- Hinge pin for the lever linkage inside an ultra-high-vacuum gate valve. One design serves all five places.
- Each place has two outer plates, 3 mm thick, with outer faces 11.4 mm apart. At four places a 5 mm link turns between them. At the fifth, the edge of a link comes to rest against the bare pin.
- All holes are reamed to 6 mm. The joints must turn freely, and the pins must not work out sideways.
- One pin rides up with the valve stem through a 20 mm round hole. The hole's axis crosses the pin at the middle of the stack.
- Worst load: 3,520 N from the middle link, if the gate jams in mid-travel at 7 bar.
- Vacuum to 1 × 10⁻¹⁰ mbar, baked at 200 °C. No grease, paint or zinc.
- 40,000 cycles between services.
- 1,500 a year.

Grease is barred, and plain stainless pins would gall in stainless holes. The pin is therefore turned from 17-4PH, hardened, ground and given a slippery DLC coating. The hard steel also backs up the thin coating.

The shaft is 5.96 mm, which leaves 0.04 mm of play in the reamed holes. In a jam each outer plate carries 1,760 N at an arm of about 2.95 mm. That is 5.2 N·m on 20.8 mm³, or 250 MPa, which hardened 17-4PH stands.

A 9 mm head, 1.5 mm high, holds one side. The other side has a groove for a standard E-clip. It starts 11.5 mm from the head, so the 11.4 mm stack keeps 0.1 mm of float, and the thin groove root lies outside the loaded length.

Head and tail are kept short for the pin on the stem. Its farthest corner is about 8.5 mm from the stem's axis, inside the hole's 10 mm radius. A 0.3 mm chamfer leads the pin in.

The model, in CadQuery:

```python
"""Link pin."""

import cadquery as cq

LINK_T = 5
LEVER_T = 3
PIN_D = 6
PIN_HEAD = 1.5
SIDE_PLAY = 0.2
PIN_PLAY = 0.04
LEVER_Y = LINK_T / 2 + SIDE_PLAY + LEVER_T
CLIPS = {4: (3.2, 7, 0.6), 6: (4, 9, 0.7)}  # DIN 6799 by shaft: groove, outside, thickness
LINK_PIN = (PIN_D, 2 * LEVER_Y + 2.4, 2 * LEVER_Y + 0.1, 9, PIN_HEAD)


def make_pin(shaft, length, clip_at, head_d, head_t):
    """A pin from z = 0 up, grooved for an E-clip, with its head below."""
    groove_d, _, clip_t = CLIPS[shaft]
    groove = (
        cq.Workplane("XY", origin=(0, 0, clip_at))
        .circle(shaft)
        .circle(groove_d / 2)
        .extrude(clip_t + 0.1)
    )
    head = cq.Workplane("XY").circle(head_d / 2).extrude(-head_t)
    return (
        cq.Workplane("XY")
        .circle((shaft - PIN_PLAY) / 2)
        .extrude(length)
        .faces(">Z")
        .edges()
        .chamfer(0.3)
        .cut(groove)
        .union(head)
    )


result = make_pin(*LINK_PIN)
```
